A sewer crawler runs on four small driven wheels in pipes from 300 mm bore. This is their tread. It has to grip through slime, grease and silt.

- Datum: the wheel's inboard face, 75 mm from the crawler's centre plane.
- It sits on an aluminium hub rim, 107 mm across and 37 mm wide from the datum.
- A neighbouring wheel of 53 mm radius stands 129 mm away along the crawler. A larger wheel may be fitted from 45 mm outboard of the datum.
- Loads: 55 N of weight a wheel, and up to 16 N·m of drive torque.
- The crawler should sit low in a 300 mm pipe, and roll evenly on flat floors.
- 1,200 a year.

NBR stands up to the grease in sewage. The tread is moulded straight onto the hub and bonded: 16 N·m puts 299 N on 12,400 mm² of rim, only 0.024 MPa.

At 135 mm across, it clears the next wheel by 8.5 mm. Twenty-four lugs, 9.5 mm wide, leave gaps of about 8 mm at the tread. The gaps are open and slope down toward the outboard side, so silt can squeeze out.

A plain ring 7 mm wide closes the inboard side. It stands 0.4 mm proud of the lugs, but cannot carry the wheel alone on a flat floor. Pressed in by 0.4 mm, it touches over only 15 by 7 mm; 55 N puts 0.5 MPa on that, enough to squeeze 14 mm of NBR, with a modulus of about 5 MPa, by 1.5 mm. So the lugs touch too. The ring bridges their gaps and softens the drumming, but does not end it; on hard lugs without a ring, the axle would rise and fall by about 0.3 mm.

In a pipe the outboard corner touches first. The lugs taper there from 67.1 to 59 mm radius, which lets the crawler sit 8 mm lower in a 300 mm bore than square lugs would.

The model, in CadQuery:

```python
"""Lug tyre."""

import cadquery as cq

LUG_D, LUG_W, LUG_COUNT, LUG_HUB_D = 135, 37, 24, 107


def outline(*corners):
    """A closed outline through (x, y), or (x, y, radius) where the corner is rounded."""
    points = [c[:2] for c in corners]
    sketch = cq.Sketch().polygon(points + points[:1])
    for c in corners:
        if len(c) == 3 and c[2]:
            corner = cq.selectors.NearestToPointSelector((c[0], c[1], 0))
            sketch = sketch.reset().vertices(corner).fillet(c[2])
    return sketch.reset()


def turned(*profile):
    """Revolves a section of (radius, z) about z."""
    return cq.Workplane("XZ").placeSketch(outline(*profile)).revolve(360, (0, 0, 0), (0, 1, 0))


r, seat, ring = LUG_D / 2, LUG_HUB_D / 2, 7
lug = (
    cq.Workplane("XZ")
    .placeSketch(outline((seat + 1, ring - 1), (r - 0.4, ring - 1), (r - 0.4, 21, 22), (seat + 5.5, LUG_W - 1), (seat + 1, LUG_W - 1)))
    .extrude(4.75, both=True)
    .edges()
    .filter(lambda e: abs(e.Center().y) > 4.7 and e.Center().x > seat + 6 and e.Center().z > ring)
    .fillet(2.5)
)
tyre = turned((seat, 0), (r, 0), (r, ring, 1), (seat + 6, ring), (seat + 6, 22, 20), (seat + 3, LUG_W), (seat, LUG_W))
lugs = cq.Workplane("XY").polarArray(0, 0, 360, LUG_COUNT).eachpoint(lug.val())

result = tyre.union(lugs)
```
